- One half of a robot's upper arm, a fork whose halves meet on the mid-plane. Five a year.
- Datum: the shoulder axis on the mid-plane; x forward, z along the arm.
- The shoulder (46 mm radius) and, at z 230, the elbow (42 mm radius) turn between the legs, whose inner faces are 50 mm from the mid-plane.
- Shoulder reducer on the inner face: 93 mm flange, 56 mm pilot, six M4 on 82 mm; peak torque 107 N m.
- Elbow bearing: 6805 (37 mm outside, 7 mm wide), outer face 58 mm from the mid-plane. It sits on the elbow's hollow stub, whose 28.5 mm shoulder meets it from the inside; wiring passes through the stub.
- The wiring crosses from the other half at x -8, z 121, in a bundle 10 mm thick, and runs on to the elbow outside the leg. A cover on four M3 screws shuts in wiring and belt.
- Shoulder motor on the inner face at x 2, z 89: 38 mm square with 3.2 mm chamfers on its corners, 30 mm pilot, two M3 on 45 mm. It drives the reducer by a belt outside the leg, which needs tensioning.
- The other half's motor, of the same model, at x -37, z 110, reaches 55 mm past the mid-plane to this side.
- Both halves must line up within hundredths.

The leg lies between 50 and 58 mm from the mid-plane, so it is 8 mm thick. Between the two joints, half a box grows from it to the mid-plane. Screwed to the other half, this box ties the legs together and houses both motors.

I mill it from a block of aluminium 6061: the outer face with both seats first, then the inner side. The motor pockets are 41 mm square, 1.5 mm clear of the motors' sides, with 6.5 mm corners for the cutter. The motors' chamfered corners clear these by 1.2 mm, and still by 0.2 mm when a motor is moved 1 mm to tension its belt. The other half's motor comes 5 mm into this leg, so its pocket goes right through as a window.

The reducer's 56 mm pilot bore goes through too, which lets its shaft out to the belt. The motor's pilot and screw holes are slots with 2 mm of travel along the belt. The bearing is pressed into a 36.99 mm seat against a 1 mm lip with a 34 mm opening for the elbow's stub, which carries the wires. Round it the leg narrows to a 22.5 mm radius. Two reamed 4 mm dowel holes align the halves, and two M5 threads hold them.

The part in FreeCAD (millimetres):

```python
"""Upper arm near."""

import math
import FreeCAD as App
import Part
from FreeCAD import Vector

UPPER_L = 230
FORK = 50
FORK_T = 8
NEAR_LEG = [(0, 0, 49), (320, 180, -300), (0, UPPER_L, 22.5), (-44, 163, -22), (-59, 130, 10)]
MOTOR_BOX = [(23, 76, 10), (13, 129, 10), (-55, 129, 10), (-50, 94, 10), (-12, 72, 10)]
J2_MOTOR_AT, J3_MOTOR_AT, ARM_CABLE_AT = (2, 89), (-37, 110), (-8, 121)
UPPER_DOWELS, DOWEL_D, DOWEL_L = [(-41, 83), (7, 133)], 4, 16
MARK_D, MARK_DEPTH = 2.2, 0.6
LEAD_IN = 0.5
SEAT_PRESS = 0.01
PIN_PRESS = 0.02

SIZE_20_PILOT_D, SIZE_20_PCD, SIZE_20_M, SIZE_20_BOLTS = 56, 82, 4, 6
SERVO_SIDE, SERVO_PILOT_D, SERVO_PCD, SERVO_M = 38, 30, 45, 3
B6805_OUTSIDE, B6805_WIDTH = 37, 7
PITCH = {2.5: 0.45, 3: 0.5, 4: 0.7, 5: 0.8, 6: 1, 8: 1.25}
CLEARANCE = {2.5: 2.9, 3: 3.4, 4: 4.5, 5: 5.5, 6: 6.6, 8: 9}
X, Y, Z = Vector(1, 0, 0), Vector(0, 1, 0), Vector(0, 0, 1)


def about(half, middle=0):
    return (middle - half, middle + half)


def ring(pcd, count, start=0):
    return [(pcd / 2 * math.cos(a), pcd / 2 * math.sin(a)) for a in (math.radians(start + 360 * k / count) for k in range(count))]


def facing(point, way):
    """A place whose z points along way."""
    return App.Placement(Vector(*point), App.Rotation(Z, way))


def contour(circles):
    """The outline, in (x, z), that runs anticlockwise round circles (u, v, radius) and along their tangents; a negative radius is hollow."""
    circles = [(Vector(u, 0, v), r) for u, v, r in circles]
    normals = []
    for (a, ra), (b, rb) in zip(circles, circles[1:] + circles[:1]):
        normals.append(math.atan2((b - a).z, (b - a).x) - math.acos((ra - rb) / (b - a).Length))

    def on(k, angle):
        centre, r = circles[k]
        return centre + Vector(r * math.cos(angle), 0, r * math.sin(angle))

    edges = []
    for k, (_, r) in enumerate(circles):
        enter, leave, way = normals[k - 1], normals[k], math.copysign(1, r)
        middle = enter + way * ((way * (leave - enter)) % math.tau) / 2
        edges.append(Part.Arc(on(k, enter), on(k, middle), on(k, leave)).toShape())
        edges.append(Part.LineSegment(on(k, leave), on((k + 1) % len(circles), leave)).toShape())
    return Part.Face(Part.Wire(edges))


def slot(w, travel, at, angle):
    du, dv = travel / 2 * math.cos(angle), travel / 2 * math.sin(angle)
    return contour([(at[0] - du, at[1] - dv, w / 2), (at[0] + du, at[1] + dv, w / 2)])


def prism(face, span):
    """Extrudes a face, drawn in (x, z), over a span of y."""
    low, high = sorted(span)
    return face.translated(Vector(0, low, 0)).extrude(Vector(0, high - low, 0))


def pocket(u, v, span, r):
    """A box over u in x, v in z and a span of y, with its corners rounded."""
    low, high = sorted(span)
    box = Part.makeBox(u[1] - u[0], high - low, v[1] - v[0], Vector(u[0], low, v[0]))
    corners = [e for e in box.Edges if abs(e.Vertexes[0].Y - e.Vertexes[1].Y) > 1]
    return box.makeFillet(r, corners)


def turned(profile, at):
    """Revolves a closed profile of (diameter, z) about the z axis of a place."""
    points = [Vector(d / 2, 0, z) for d, z in profile]
    solid = Part.Face(Part.makePolygon(points + points[:1])).revolve(Vector(0, 0, 0), Z, 360)
    solid.Placement = at
    return solid


def bore(d, depth, at):
    """A seat with a lead-in, sunk from a place whose z points out of the metal."""
    return turned([(0, 0), (d + 2 * LEAD_IN, 0), (d, -LEAD_IN), (d, -depth), (0, -depth)], at)


def tapped(m, depth, at):
    """A thread at its major diameter; it ends in its core hole and the drill's point."""
    core, below = round(m - PITCH[m], 2), depth + 2 * PITCH[m]
    return turned([(0, 0), (m, 0), (m, -depth), (core, -depth), (core, -below), (0, -below - 0.3 * core)], at)


def reamed(d, depth, at):
    """A blind hole that is reamed to d, with the drilled hole and its point beyond."""
    core = round(d - 0.2, 1)
    return turned([(0, 0), (d, 0), (d, -depth), (core, -depth), (core, -depth - 1), (0, -depth - 1 - 0.3 * core)], at)


def origin_mark(point, way):
    """A drilled dot. Each joint has one on either side, which line up at its origin; the encoder then gives the place within the motor's turn."""
    return turned([(0, 0.5), (MARK_D, 0.5), (MARK_D, -MARK_DEPTH), (0, -MARK_DEPTH - 0.3 * MARK_D)], facing(point, way))


def thread_depth(m, length, grip):
    """grip: from the screw's seat to where the thread begins."""
    return length - grip + 1.5 * PITCH[m]


def bearing_seat(outside, width, at, wall):
    seat, through = round(outside - SEAT_PRESS, 2), outside - 3
    return turned([(0, 0), (seat + 2 * LEAD_IN, 0), (seat, -LEAD_IN), (seat, -width), (through, -width), (through, -wall), (0, -wall)], at)


outer = -FORK - FORK_T
room = SERVO_SIDE / 2 + 1.5

# A leg of the fork with half of the motor box
half = prism(contour(NEAR_LEG), (-FORK, outer)).fuse(prism(contour(MOTOR_BOX), (0, -FORK))).removeSplitter()

# The motor that is screwed to the other leg goes in, is plugged and comes out by a window under this leg's cover
cuts = [
    pocket(about(room, J2_MOTOR_AT[0]), about(room, J2_MOTOR_AT[1]), (0, -FORK), 6.5),
    pocket(about(room, J3_MOTOR_AT[0]), about(room, J3_MOTOR_AT[1]), (0, outer), 6.5),
    pocket((-34, 1), (91, 130.5), (0, -FORK), 6.5),
    Part.makeCylinder(12 / 2, -outer, Vector(ARM_CABLE_AT[0], outer, ARM_CABLE_AT[1]), Y),
]
cuts += [reamed(DOWEL_D - PIN_PRESS, DOWEL_L / 2, facing((x, 0, z), Y)) for x, z in UPPER_DOWELS]

cuts.append(bore(SIZE_20_PILOT_D, FORK_T, facing((0, -FORK, 0), Y)))
cuts.append(bearing_seat(B6805_OUTSIDE, B6805_WIDTH, facing((0, outer, UPPER_L), -Y), FORK_T))

# Slots for the motor's pilot and screws, along the belt, which set its tension
belt = math.atan2(J2_MOTOR_AT[1], J2_MOTOR_AT[0])
cuts.append(prism(slot(SERVO_PILOT_D + 0.3, 2, J2_MOTOR_AT, belt), (-FORK, outer)))
for u, v in ring(SERVO_PCD, 2, 45):
    cuts.append(prism(slot(CLEARANCE[SERVO_M], 2, (J2_MOTOR_AT[0] + u, J2_MOTOR_AT[1] + v), belt), (-FORK, outer)))

# Screws of the J2 unit, of the other half and of the near cover
cuts += [Part.makeCylinder(CLEARANCE[SIZE_20_M] / 2, FORK_T, Vector(x, outer, z), Y) for x, z in ring(SIZE_20_PCD, SIZE_20_BOLTS)]
cuts += [tapped(5, thread_depth(5, 40, 28), facing((x, 0, z), Y)) for x, z in [(12, 122), (-29, 80)]]
cuts += [tapped(3, thread_depth(3, 25, 19), facing((x, outer, z), -Y)) for x, z in [(-14, 175), (10, 121), (31, 69), (-44, 82)]]

cuts.append(origin_mark((NEAR_LEG[0][2], -FORK - FORK_T / 2, 0), X))

for tool in cuts:
    half = half.cut(tool)

result = half.removeSplitter()
Part.show(result)
```
